A tote gripper has an upright mast with a frame that turns below it. This part closes the mast's foot and carries the turning hub. The datum is the turn axis, x to the rear; heights are from the hub flange's underside.

1. The hub drops in from above: a 78 mm barrel below a 114 mm flange, which has six M6 threads on a 96 mm circle, open downward.
2. The mast's side plates are 140 mm apart inside and end at x = 62.
3. The lower handle link turns about x = -190 at height 15. Its round end has a 17.5 mm radius.
4. The frame's top passes 22 mm below the datum within 58 mm of the axis, and 19 mm below it further out, where screw heads come up to 16 mm below it.
5. At most 1.3 kN hangs from the hub.
6. 12 a year, indoors.

The hub's flange rests on top of this plate, so the hanging load presses it down and the six screws only hold it in place. A flat laser-cut plate of S355 is enough, welded between the mast's sides.

It is 140 mm wide to fill the gap and runs from x = -150 to 62. It can't go on to the front under the handle pivots, because the lower link's end dips 2.5 mm below its top face. As it is, 22 mm stay free.

At 12 mm thick, half the load over the 22 mm from the middle of the flange's seat to the side plate gives about 6 MPa. The 6 mm heads of the screws below still clear the frame by 4 mm.

The hole is 78.5 mm, close round the 78 mm barrel, and six 6.6 mm holes take the screws from below.

The model, in build123d:

```python
"""Mast floor. z = 0 is its underside; the hub's flange rests at z = 12."""

from math import cos, radians, sin
from build123d import *

CLEAR = {3: 3.4, 4: 4.5, 5: 5.5, 6: 6.6, 8: 9, 10: 11, 12: 13.5, 16: 17.5, 20: 22}
PILOT_GAP = 1
MAST_GAP = 140
MAST_X = (-212, -66, 62)
PLATE_T = 12
TURN_HUB = (78, 102, 114)
TURN_PCD = 96


def polar(r, angle):
    return r * cos(radians(angle)), r * sin(radians(angle))


def bolt_circle(pcd, count, start=0, centre=(0, 0)):
    return shifted([polar(pcd / 2, start + 360 * k / count) for k in range(count)], *centre)


def shifted(points, dx, dy=0):
    return [(x + dx, y + dy) for x, y in points]


def outline(*corners):
    """A sketch through corners (x, y) or (x, y, radius)."""
    with BuildSketch(mode=Mode.PRIVATE) as sketch:
        Polygon(*[corner[:2] for corner in corners], align=None)
        for x, y, *radius in corners:
            if radius:
                fillet(sketch.vertices().sort_by_distance((x, y, 0))[0], *radius)
    return sketch.sketch


def rectangle(x0, x1, y0, y1, *radius):
    return outline(*[(x, y, *radius) for x, y in ((x0, y0), (x1, y0), (x1, y1), (x0, y1))])


def holes(d, points=((0, 0),)):
    """Through holes along z in the piece being built."""
    with Locations(*points):
        Cylinder(d / 2, 4000, mode=Mode.SUBTRACT)


with BuildPart() as floor:
    extrude(rectangle(-150, MAST_X[2], -MAST_GAP / 2, MAST_GAP / 2), PLATE_T)
    holes(TURN_HUB[0] + PILOT_GAP / 2)
    holes(CLEAR[6], bolt_circle(TURN_PCD, 6))

result = floor.part
```
